Stiffening a 76 mm sanding pad, this part spreads 40 N from a central steel stud into a soft cushion below. With the top face as datum, the stud has a 15 mm collar to 2 mm depth and then a hexagon, 18 mm across flats, to 4 mm, which must be locked against turning; five 7 mm dust holes lie on a 46 mm circle. A stationary soft lip, 60.4 to 62.4 mm in diameter, rubs on the top while the pad orbits 2.4 mm off its centre at up to 12,000 rpm, and it must neither run off the edge nor cross a hole. The lightest practical part is wanted, since it orbits, and 1,000 are needed a year.

Low mass, stiffness and a grip on the stud point to PA6-GF30, injection moulded round the stud's head.

- The plate is 68 mm across. The lip's outer edge sweeps to 31.2 + 2.4 = 33.6 mm radius, so it stays 0.4 mm inside the rim.
- The dust holes' outer edges sweep to 23 + 3.5 + 2.4 = 28.9 mm, inside the lip's 30.2 mm, so the lip never meets a hole.
- The plate is only 2 mm thick, which keeps the orbiting mass low.
- A hub under the middle, 27 mm across at its foot and 3.5 mm deep, encloses the hexagon. It leaves 1.5 mm below the steel and about 3.5 mm beside its corners.
- Rim and hub taper downward, so the part leaves its mould.

The part in CadQuery (millimetres):

```python
"""Pad backing. Moulded round the stud's head; z = 0 is the top."""

import math
import cadquery as cq

DUST_HOLES, DUST_HOLE_D, DUST_HOLE_R = 5, 7, 23
BACKING_D, BACKING_T, BACKING_HUB_D, BACKING_HUB_H = 68, 2, 27, 3.5
STUD_HEX, STUD_HEAD_T, STUD_COLLAR_D = 18, 2, 15


def polar(r, angle):
    return r * math.cos(math.radians(angle)), r * math.sin(math.radians(angle))


def make_pad_stud():
    hex_corner_r = STUD_HEX / 2 / math.cos(math.radians(30))
    head = (
        cq.Workplane("XY", origin=(0, 0, -BACKING_T))
        .polyline([polar(hex_corner_r, k * 60) for k in range(6)])
        .close()
        .extrude(-STUD_HEAD_T)
    )
    collar = cq.Workplane("XY").circle(STUD_COLLAR_D / 2).extrude(-BACKING_T)
    return head.union(collar)


DUST_HOLES_AT = [polar(DUST_HOLE_R, k * 360 / DUST_HOLES) for k in range(DUST_HOLES)]
BACKING_HUB = [(BACKING_HUB_D / 2 + 1, -BACKING_T), (BACKING_HUB_D / 2, -BACKING_T - BACKING_HUB_H), (0, -BACKING_T - BACKING_HUB_H)]

dust_holes = cq.Workplane("XY").pushPoints(DUST_HOLES_AT).circle(DUST_HOLE_D / 2).extrude(-BACKING_T)

result = (
    cq.Workplane("XZ")
    .polyline([(0, 0), (BACKING_D / 2, 0), (BACKING_D / 2 - 0.1, -BACKING_T), *BACKING_HUB])
    .close()
    .revolve(360, (0, 0, 0), (0, 1, 0))
    .cut(make_pad_stud())
    .cut(dust_holes)
)
```
